Right-hand propeller of a small twin-propeller pool toy that should swim at 0.4 m/s. Distances are in mm along the shaft from the motor's face.

- Shaft: plain, 1.0 diameter, polished, ending at 8. The propeller must hold on it without a screw or glue, in both directions.
- The motor's housing ends at 3.4, and nothing may rub there.
- It runs inside a guard ring of 18 bore, which ends at 11.6.
- Motor: 0.7 mN m at 8,700 rpm, 1.6 mN m stalled.
- Right-handed, since its partner on the other side turns the opposite way.
- Fingers can reach it from behind, so no sharp edges.
- 100,000 a year.

The nominal pitch of 11 mm is eased toward the hub, and comes to 10.4 mm at 70 % of the radius. At 8,700 rpm that advances 1.5 m/s without slip, a generous margin over 0.4 m/s for a small propeller pushing a blunt body. The diameter is 16 mm, which leaves at least 1 mm to the ring.

It has three blades, each an ellipse up to 6 mm wide as seen along the shaft, and 1 mm thick up to its rounded edge, measured along the shaft. From that view they don't overlap, so a two-plate mould opens along the shaft and needs no slides.

The hub is 3.4 mm across and runs from 4 to 9.6 mm, 0.6 mm clear of the housing. Its blind bore of 0.97 mm is pushed onto the shaft over 4 mm. Stall torque asks for only 1.6/0.5 = 3.2 N of friction at the shaft's surface. The bore stretches by 3 %, which polypropylene takes without cracking where a brittle plastic might split. It is not soft enough to make a sharp edge kind to fingers, though: unrounded, the corners of the blades' edges would be about 70° where a blade is widest, and miss the brief. So all of them are rounded to 0.3 mm, and the mould's halves meet on the flat left between them. The hub's closed end is chamfered.

CAD program (CadQuery, mm):

```python
"""Starboard propeller."""

import math
import cadquery as cq

LEAD_IN = 0.3
SHAFT_L = 8
HUB_BORE = 0.97  # pushed on the plain shaft
HUB_D, HUB_Z, HUB_L = 3.4, 4, 5.6
PROP_D, PROP_PITCH, BLADE_T, BLADE_W, BLADES = 16, 11, 1.0, 6, 3
EDGE_R = 0.3  # on the blades, for fingers


def bore(mouth, floor, d, lead_in=LEAD_IN):
    """An upright hole from its mouth to its floor, d across, with a lead-in."""
    return turned([(0, mouth), (d / 2 + lead_in, mouth), (d / 2, mouth + lead_in), (d / 2, floor), (0, floor)])


def turned(profile):
    """A body of revolution about z from points (radius, z)."""
    return cq.Workplane("XZ").polyline(profile).close().revolve(360, (0, 0, 0), (0, 1, 0))


BLADE_Z = HUB_Z + HUB_L / 2
BLADE_RADII = (0.5, 2.5, 4, 5.5, 7, 8.5)  # they reach past both ends of a blade, so that its rim is closed


def blade_slope(radius):
    """Rise over run of a blade's chord; eased at the hub."""
    return PROP_PITCH / (2 * math.pi * math.hypot(radius, 2))


def blade_sheet(half, below, above, radii=BLADE_RADII):
    """The twisted sheet that a blade is cut from, half wide to each side, from below to above its middle."""
    sections = [
        cq.Wire.makePolygon(
            [
                cq.Vector(r, y, BLADE_Z + y * blade_slope(r) + z)
                for y, z in ((-half, below), (half, below), (half, above), (-half, above))
            ],
            close=True,
        )
        for r in radii
    ]
    return cq.Workplane(obj=cq.Solid.makeLoft(sections))


def blade():
    """One blade: an ellipse, seen along the shaft, cut from the twisted sheet and rounded all along its rim."""
    return (
        cq.Workplane("XY")
        .center(PROP_D / 4 + 0.4, 0)
        .ellipse(PROP_D / 4 - 0.4, BLADE_W / 2)
        .extrude(20)
        .intersect(blade_sheet(BLADE_W / 2 + 0.5, -BLADE_T / 2, BLADE_T / 2))
        .edges("not %LINE")
        .fillet(EDGE_R)
    )


def make_starboard_propeller():
    """Right-handed."""
    piece = turned([(0, HUB_Z), (HUB_D / 2, HUB_Z), (HUB_D / 2, HUB_Z + HUB_L - 0.7), (HUB_D / 2 - 0.7, HUB_Z + HUB_L), (0, HUB_Z + HUB_L)])
    one_blade = blade()
    for i in range(BLADES):
        piece = piece.union(one_blade.rotate((0, 0, 0), (0, 0, 1), i * 360 / BLADES))
    return piece.cut(bore(HUB_Z, SHAFT_L, HUB_BORE))


result = make_starboard_propeller()
```
